This piece joins a manipulator's base to the starboard side plate of an underwater vehicle; 20 a year. Coordinates are x forward and z up in the vehicle's frame.

- **Side plate:** 15 mm plastic. Four M8 x 25 countersunk screws come through it at x 457 and 596, z 227 and 282. It has holes for 6 mm dowels at x 457 and 596, z 254, which take 6 mm of dowel.
- **Arm base:** two horizontal plates whose facing sides lie at z 190 and 318. Each has five M5 screws from x 438 at 46 mm pitch, on a line 6 mm from the side plate.
- **Anode:** zinc, M4 stud, at x 618, z 209.

Stay within x 425 to 645 and 15 mm of the side plate, because an actuator moves behind. The arm brings 90 N m in the plane of the side plate. Slewed, it brings up to 60 N m trying to peel the base off, shared with a tie beam. Sea water, 150 m.

Two screw patterns at right angles meet here, so one milled 6061-T6 plate, anodised, serves both. It measures 211 x 128 x 12 mm.

The edge screws set the thickness. An M5 hole on the centre line of a 12 mm edge keeps 3.5 mm of metal on each side. The same 12 mm gives the M8 screws 10 mm of thread, and they need no nuts behind, where the actuator moves.

The dowels are pressed into holes 0.02 mm under size. If they alone carried the 90 N m, each would see 90 / 0.139 = 650 N; friction under the M8 screws shares that.

A window of 89 x 72 mm with 15 mm corners removes about 0.2 kg. It leaves bands 28 mm high above and below, deeper than the edge threads, and 53 mm or more of metal at the ends round screws and dowels. An M4 thread takes the anode; it is tapped after anodising, because the oxide would insulate the zinc from the plate.

CAD program (CadQuery, mm):

```python
"""Base back."""

import cadquery as cq

INSIDE = 215  # middle of the vehicle to a plate's inner face
DOWEL = (6, 16)
TIGHT = 0.02
SLEW_AT = (690, -170, 254)
BASE_X = (429, 640)
BASE_GAP = 128
BACK_T = 12
BASE_BOLTS = [(x, z) for x in (457, 596) for z in (227, 282)]
BASE_SCREWS = [438 + 46 * k for k in range(5)]
BASE_ANODE = (618, 209)
PITCH = {2.5: 0.45, 3: 0.5, 4: 0.7, 5: 0.8, 6: 1, 8: 1.25, 10: 1.5, 12: 1.75}
SIDES = (-1, 1)  # down at the lower edge, up at the upper edge


def tapped(body, plane, points, d, depth):
    """Blind threads, drilled two pitches deeper."""
    places = cq.Workplane(plane)
    body = body.copyWorkplane(places).pushPoints(points).hole(d, depth)
    return body.copyWorkplane(places).pushPoints(points).hole(round(d - PITCH[d], 2), depth + 2 * PITCH[d])


def window(plane, x, y, radius, depth):
    return (
        plane.center(sum(x) / 2, sum(y) / 2)
        .rect(x[1] - x[0], y[1] - y[0])
        .extrude(-depth)
        .edges("|Y")
        .fillet(radius)
    )


BASE_DOWELS = [(x, SLEW_AT[2]) for x, _ in BASE_BOLTS[::2]]

low, high = SLEW_AT[2] - BASE_GAP / 2, SLEW_AT[2] + BASE_GAP / 2
back = cq.Workplane("XZ", origin=(0, -INSIDE, 0))
plate = (
    back.center(sum(BASE_X) / 2, SLEW_AT[2])
    .rect(BASE_X[1] - BASE_X[0], BASE_GAP)
    .extrude(-BACK_T)
    .cut(window(back, (BASE_BOLTS[0][0] + 25, BASE_BOLTS[-1][0] - 25), (low + 28, high - 28), 15, BACK_T))
    .copyWorkplane(back)
    .pushPoints(BASE_BOLTS)
    .hole(8)  # M8
    .copyWorkplane(back)
    .pushPoints(BASE_DOWELS)
    .hole(DOWEL[0] - TIGHT)
    .copyWorkplane(back)
    .pushPoints([BASE_ANODE])
    .hole(4)  # M4
)
for s, z in zip(SIDES, (low, high)):
    edge = cq.Plane(origin=(0, BACK_T / 2 - INSIDE, z), xDir=(1, 0, 0), normal=(0, 0, s))
    plate = tapped(plate, edge, [(x, 0) for x in BASE_SCREWS], 5, 11)

result = plate
```
